Each spindle of a boring head is pushed down 60 mm by air at 6 bar and lifted again by a spring. The spindle turns at 4,800 rpm; the piston must not, or its seal would wear out.

Zero is the lower face of the ball bearing that joins them: a 608, 8 x 22 x 7 mm, its inner ring fixed on the spindle. The spindle's end stands 10 mm above zero and carries an 11 mm circlip just over the bearing. The cylinder is a 28 mm bore in aluminium, closed 23.3 mm above zero when the spindle is up. The spring, 24 mm outside and 20 inside, pushes up at zero. An O-ring 24 x 2 seals. There are twelve per machine, so 3,000 a year.

Air gives 0.6 x π/4 x 28² = 369 N, and what the spring and the seal leave of it must pass through the bearing's outer ring. So the piston is a cup, open below. The ring sits in a 22.03 mm seat, 7 mm deep, against a shoulder that leaves 19 mm open in the middle, and is held with retaining compound; a press fit could squeeze such a small bearing. The hollow goes on to 12 mm, 2 mm clear of the spindle's end.

The piston is 22 mm high and ends 1.3 mm below the closed end. Its O-ring groove lies above the hollow, in solid metal. At 1.7 mm from groove to bore, the 2 mm ring is squeezed by 15 %.

The outside is 27.9 mm, 0.05 mm clear all round. I choose brass, which slides well on the aluminium bore and cuts fast. At 3,000 a year it is turned complete from bar and parted off.

The model, in OpenSCAD:

```openscad
// Drill piston.

$fn = 96;

RING_SLIP = 0.03;
PISTON_H = 22;

PISTON_D = 28;
PISTON_SEAT_D = 22;
PISTON_SEAT_W = 7;
GLAND_R = PISTON_D / 2 - 1.7;  // for an O-ring 24 x 2
GLAND_Z = PISTON_H - 5;
PISTON_HOLLOW = [
    [(PISTON_SEAT_D + RING_SLIP) / 2, 0],
    [(PISTON_SEAT_D + RING_SLIP) / 2, PISTON_SEAT_W],
    [9.5, PISTON_SEAT_W],
    [9.5, 12]
];

function about(middle, half) = [middle - half, middle + half];

// A profile (radius, z) revolved about z.
module turned(profile) {
    rotate_extrude() polygon(profile);
}

module drill_piston() {
    r = PISTON_D / 2 - 0.05;
    groove = about(GLAND_Z, 1.35);
    turned(concat(PISTON_HOLLOW, [
        [0, 12],
        [0, PISTON_H],
        [r - 0.5, PISTON_H],
        [r, PISTON_H - 0.5],
        [r, groove[1]],
        [GLAND_R, groove[1]],
        [GLAND_R, groove[0]],
        [r, groove[0]],
        [r, 0.5],
        [r - 0.5, 0]
    ]));
}

drill_piston();
```
